- Holds a transmitter's control stick and lets it swing 27° each way about the y axis. Datum: middle of that axis, z along the upright stick.
- Bearings: 3.8 mm bores, closed at y −5.2 and open toward +y.
- Potentiometer at y 5.2 to 7.7, turned by this part: 3 mm D bore, flat 1 mm from the axis toward +z.
- Steel stick: knurled shank 2.5 mm across and 7.3 long, below a 3 mm shoulder.
- The stick passes a slot 5.16 mm wide across y.
- Centring lever beneath, 4 mm wide: flat top at z −1.2, hinged at x 9.5, pushed up by 2.3 N at x −8.8. At least 15 N mm must hold the centre.
- A 30 N thumb acts 31.5 mm up the stick, which is stopped at 13.1 mm; 42 N reaches the pivot.
- Two per transmitter, 10,000 a year.

One PA6 moulding combines pivot, stick socket, centring cam and potentiometer drive, so no joint between them can add play. The mould parts through the pivot's axis.

The pivot is 3.6 mm across and 10 mm long, with 0.2 mm of running clearance. The neck is 5 mm wide at its foot and passes the slot. Its 2.41 mm hole is 7.5 mm deep and grips the 2.5 mm knurled shank by 0.09 mm. About 1.2 mm of wall remains round it at the top.

Two lobes of 1.2 mm radius sit at x −6.5 and 2.8 and rest together on the lever. Tilting either way makes one of them press it down. The holding torque is 2.3 × 18.3/16 × 6.5 = 17 N mm. The pivot's underside is cut back to z −1 over the lever, so that only the lobes touch.

The D shaft is 3.06 ±0.035 mm, so even the smallest is 0.025 mm tight in the potentiometer's 3 mm bore.

CAD program (build123d, mm):

```python
"""Stick block. Holds the stick, and carries its centring cam"""

import math
from build123d import *

PIVOT_D = 3.6
POT_T = 2.5
POT_SHAFT_D = 3
POT_FLAT = 1
POT_PRESS = 0.03
STICK_POT_Y = 5.2
LOBE_R, LOBE_NEAR, LOBE_FAR, CAM_W, CAM_RELIEF = 1.2, 2.8, -6.5, 3.6, 0.2
LEVER_W = 4
STICK_END_D = 2.5
STICK_FOOT = 0.2
BLOCK_TOP = 7.5
UP = (Align.CENTER, Align.CENTER, Align.MIN)
CUT = Mode.SUBTRACT


def post(at, d, z0, z1, draft=0.0, mode=Mode.ADD):
    """Round posts or holes of diameter d at z0, which narrow toward z1."""
    end = d - 2 * abs(z1 - z0) * math.tan(math.radians(draft))
    low, high = (d, end) if z1 > z0 else (end, d)
    with Locations(*[(x, y, min(z0, z1)) for x, y in at]):
        if draft:
            return Cone(low / 2, high / 2, abs(z1 - z0), align=UP, mode=mode)
        return Cylinder(d / 2, abs(z1 - z0), align=UP, mode=mode)


def block(x0, x1, y0, y1, z0, z1, draft=0.0, r=0.0, mode=Mode.ADD):
    """A block or pocket with that outline at z0, which narrows toward z1."""
    sections = []
    for z, less in ((z0, 0), (z1, abs(z1 - z0) * math.tan(math.radians(draft)))):
        with BuildSketch(Plane(origin=((x0 + x1) / 2, (y0 + y1) / 2, z)), mode=Mode.PRIVATE) as s:
            w, h = abs(x1 - x0) - 2 * less, abs(y1 - y0) - 2 * less
            RectangleRounded(w, h, r - less) if r > less else Rectangle(w, h)
        sections.append(s.sketch)
    if draft and r:
        return loft(sections, ruled=True, mode=mode)
    return extrude(sections[0], abs(z1 - z0), dir=(0, 0, math.copysign(1, z1 - z0)), taper=draft, mode=mode)


def pin(start, way, d, length, mode=Mode.ADD):
    """A plain round along any direction."""
    with Locations(Plane(origin=start, z_dir=way)):
        return Cylinder(d / 2, length, align=UP, mode=mode)


def d_shaft(start, way, length, more=0.0, lead=0.0, mode=Mode.ADD):
    """A potentiometer's D shaft, its flat toward +z; larger by more on each side, and with a lead-in."""
    sections = []
    for along, grow in ((0, more), (length - lead, more), (length, more - lead / 2)):
        with BuildSketch(Plane(origin=start, x_dir=(0, 0, 1), z_dir=way).offset(along), mode=Mode.PRIVATE) as section:
            Circle(POT_SHAFT_D / 2 + grow)
            with Locations((POT_FLAT + grow + 1, 0)):
                Rectangle(2, 4, mode=CUT)
        sections.append(section.sketch)
    if lead:
        loft(sections[1:], ruled=True, mode=mode)
    return extrude(sections[0], length - lead, mode=mode)


def centring_cam():
    """Two round lobes on a web. At rest the lever lies on both; either way one of them presses it down."""
    with BuildPart(mode=Mode.PRIVATE) as cam:
        with BuildSketch(Plane.XZ):
            with Locations((LOBE_FAR, 0), (LOBE_NEAR, 0)):
                Circle(LOBE_R)
            with Locations(((LOBE_FAR + LOBE_NEAR) / 2, 0)):
                Rectangle(LOBE_NEAR - LOBE_FAR, 2 * (LOBE_R - CAM_RELIEF))
        extrude(amount=CAM_W / 2, both=True)
    return cam.part


def cam_relief():
    """Takes the underside off the pivot where it crosses the lever."""
    with BuildPart(mode=Mode.PRIVATE) as relief:
        block(-3, 3, -LEVER_W / 2 - 0.3, LEVER_W / 2 + 0.3, CAM_RELIEF - LOBE_R, -3)
    return relief.part


with BuildPart() as hub:
    pin((0, 0.2 - STICK_POT_Y, 0), (0, 1, 0), PIVOT_D, 2 * STICK_POT_Y - 0.4)
    add(cam_relief(), mode=CUT)
    add(centring_cam())
    post([(0, 0)], 5, 0, BLOCK_TOP, 0.6)
    d_shaft((0, STICK_POT_Y - 0.3, 0), (0, 1, 0), POT_T + 0.3, POT_PRESS, 0.4)
    post([(0, 0)], STICK_END_D - 0.09, BLOCK_TOP, STICK_FOOT - 0.2, mode=CUT)

result = hub.part
```
